Wanted: the small driving pulley for the belt that turns a welding robot's torch flange. It goes on a 100 W motor. From the motor's face, the plain 8 mm shaft has a shoulder at 3.5 and ends at 25; a 3 mm key lies from 4.5 to 12.5, its top 5.1 mm from the axis. There is no thread in the shaft's end. A mounting plate with a 30.3 bore surrounds the shaft up to 4.8. The belt is HTD 3M, 9 wide, and runs between 14 and 23.5 to a 72-tooth pulley 233 mm away, which must turn 4.5 times slower and guards the belt's outer edge. A cover stands at 28. Peak torque 0.7 N m, top speed 5,100 rpm, reversing constantly. 1,000 a year.

A ratio of 4.5 to 72 teeth leaves 16 teeth, and so a rim of only 14.5 mm over an 8 mm shaft. Under the grooves 2 mm of metal remains, too little for a keyway 6.6 mm from the axis.

I therefore put the drive beside the teeth. A hub of 22 mm, from the shaft's shoulder to the belt, holds the keyway, which stops 1 mm short of the rim. With no thread in the shaft's end, two M3 set screws in the hub fix the pulley lengthwise. One presses on the key and one, at right angles, on the shaft, which also takes up play when the motor reverses.

The hub's face doubles as the flange for the belt's inner edge. The outer end is open, so the belt slips on. The pulley is turned from 6061 aluminium, grooved and keywayed on the mill, and anodised.

CAD program (build123d, mm):

```python
"""Twist motor pulley. Z runs outward from the forearm's middle, along the motor's shaft; the motor's face is at z = 65."""

import math
from collections import namedtuple
from build123d import *

Servo = namedtuple("Servo", "side flange length cap spigot spigot_h circle bolt shaft shaft_l key key_span end_screw")
SERVO_100 = Servo(40, 5, 84, 14, 30, 2.5, 46, 4, 8, 25, 3, (4.5, 12.5), 0)
WRIST_MOTOR_Y = 65
BELT_PITCH = 3
BELT_Y = 79
PULLEY_FACE = 9.5
GROOVE_D = 1.984
FLARE_D = 3.175
TWIST_TEETH = (16, 72)
PULLEY_FLANGE = 1.5
PULLEY_HUB, HUB_KEYWAY, HUB_SCREW = 22, 6.6, (3, 6)  # the motors' pulleys are keyed, with a set screw on the key and one on the shaft
SKETCH_PLANES = {"X": Plane.YZ, "Y": Plane.XZ, "Z": Plane.XY}
CUT = Mode.SUBTRACT


def plane(axis, at=0):
    """The sketch plane across "X", "Y" or "Z" (or parallel to a given plane) at that place."""
    return SKETCH_PLANES[axis].offset(-at if axis == "Y" else at) if isinstance(axis, str) else axis.offset(at)


def along(axis):
    return plane(axis, 1).origin - plane(axis).origin


def polar(r, angle, at=(0, 0)):
    return at[0] + r * math.cos(math.radians(angle)), at[1] + r * math.sin(math.radians(angle))


def circle_of(d, count, at=(0, 0), first=None):
    return [polar(d / 2, (180 / count if first is None else first) + 360 * k / count, at) for k in range(count)]


def span(u0, u1, v0, v1, r=0):
    return [(u0, v0, r), (u1, v0, r), (u1, v1, r), (u0, v1, r)]


def legs(corners):
    """For each corner: its point, the ways to its neighbours, its radius, and 1 if it is convex, else -1."""
    points = [Vector(c[0], c[1]) for c in corners]
    sense = sum(a.cross(b).Z for a, b in zip(points, points[1:] + points[:1]))
    for k, (point, corner) in enumerate(zip(points, corners)):
        back, on = (points[k - 1] - point).normalized(), (points[(k + 1) % len(points)] - point).normalized()
        yield point, back, on, corner[2] if len(corner) > 2 else 0, math.copysign(1, on.cross(back).Z * sense)


def outline(corners, inset=0):
    """The sketch of a polygon with rounded corners, set in all round by inset."""
    turns = []
    for point, back, on, r, convex in legs(corners):
        half, middle = math.radians(back.get_angle(on)) / 2, (back + on).normalized()
        point, r = point + middle * (convex * inset / math.sin(half)), r and max(r - convex * inset, 1)
        turns.append((point + back * (r / math.tan(half)), point + middle * (r / math.sin(half) - r), point + on * (r / math.tan(half))))
    edges = []
    for turn, following in zip(turns, turns[1:] + turns[:1]):
        if turn[0] != turn[2]:
            edges.append(Edge.make_three_point_arc(*turn))
        if turn[2] != following[0]:
            edges.append(Edge.make_line(turn[2], following[0]))
    face = Face(Wire(edges))
    return face if face.normal_at().Z > 0 else -face


def pad(axis, sketch, start, end, draft=0, edge=0, mode=Mode.ADD):
    """Extrudes an outline from start to end. It narrows by draft, and its far edge is rounded."""
    with BuildPart(mode=Mode.PRIVATE) as feature:
        if draft:
            inset = abs(end - start) * math.tan(math.radians(draft))
            loft([plane(axis, start) * outline(sketch), plane(axis, end) * outline(sketch, inset)], ruled=True)
        else:
            extrude(plane(axis, start) * (outline(sketch) if isinstance(sketch, list) else sketch), end - start, dir=along(axis))
        if edge:
            far = plane(axis, end)
            fillet([e for e in feature.edges() if abs(far.to_local_coords(e @ 0.5).Z) < 0.001], edge)
    add(feature.part, mode=mode)


def pocket(axis, sketch, start, end, draft=0, edge=0):
    pad(axis, sketch, start, end, draft, edge, CUT)


def turned(axis, profile, at=(0, 0), mode=Mode.ADD):
    """Revolves a profile about the axis through the point at."""
    origin, way, across = plane(axis).from_local_coords(at), along(axis), plane(axis).x_dir
    section = Plane(origin, across, across.cross(way)) * outline([(d / 2, *rest) for d, *rest in profile])
    revolve(section, Axis(origin, way), mode=mode)


def broken(profile, size=0.4, square=()):
    """A turned profile with a lead-in chamfer on each outer corner, but for those at the places named square."""
    points = []
    for point, back, on, _, convex in legs([(d / 2, z) for d, z in profile]):
        points += [point + back * size, point + on * size] if convex > 0 and point.X and point.Y not in square and abs(back.dot(on)) < 0.01 else [point]
    return [(2 * p.X, p.Y) for p in points]


def bosses(axis, points, d, start, end, draft=0, mode=Mode.ADD):
    height = abs(end - start)
    feet = [Plane(plane(axis, start).from_local_coords(p), plane(axis).x_dir, along(axis) * (end - start)) for p in points]
    top = d / 2 - height * math.tan(math.radians(draft))
    add([Solid.make_cone(d / 2, top, height, foot) if draft else Solid.make_cylinder(d / 2, height, foot) for foot in feet], mode=mode)


def holes(axis, points, d, start, end, draft=0):
    bosses(axis, points, d, start, end, draft, CUT)


def pulley_d(teeth):
    return round(teeth * BELT_PITCH / math.pi - 0.76, 2)


def pulley_grooves(teeth):
    """Centres and diameter of the grooves' flared mouths, and of their round floors."""
    return [(circle_of(pulley_d(teeth) + 2.1, teeth), FLARE_D), (circle_of(pulley_d(teeth) - 0.5, teeth), GROOVE_D)]


def belt_rim(teeth, start, way=1):
    """A pulley's profile from its open side over the teeth to its flange."""
    d, end = pulley_d(teeth), start + way * PULLEY_FACE
    return [(d, start), (d, end), (d + 5, end), (d + 5, end + way * PULLEY_FLANGE)]


def belt_teeth(teeth, start):
    for centres, d in pulley_grooves(teeth):
        holes("Z", centres, d, start, start + PULLEY_FACE)


HUB_Y, HUB_SCREW_Y = WRIST_MOTOR_Y + SERVO_100.spigot_h + 1, WRIST_MOTOR_Y + sum(SERVO_100.key_span) / 2  # the hub stops on the shaft's shoulder


def motor_pulley_profile(teeth):
    """A motor's pulley guides the belt with its hub, a driven one with a flange on the other side."""
    bore = SERVO_100.shaft
    return broken([(bore, HUB_Y), (PULLEY_HUB, HUB_Y), (PULLEY_HUB, BELT_Y), *belt_rim(teeth, BELT_Y)[:2], (bore, BELT_Y + PULLEY_FACE)], 0.3)


teeth = TWIST_TEETH[0]

with BuildPart() as wheel:
    turned("Z", motor_pulley_profile(teeth))
    pocket("Z", span(0, HUB_KEYWAY, -SERVO_100.key / 2, SERVO_100.key / 2, 1.2), HUB_Y, BELT_Y - 1)
    for axis in "XY":
        holes(axis, [(0, HUB_SCREW_Y)], HUB_SCREW[0], 0, PULLEY_HUB)
    belt_teeth(teeth, BELT_Y)

result = wheel.part
```
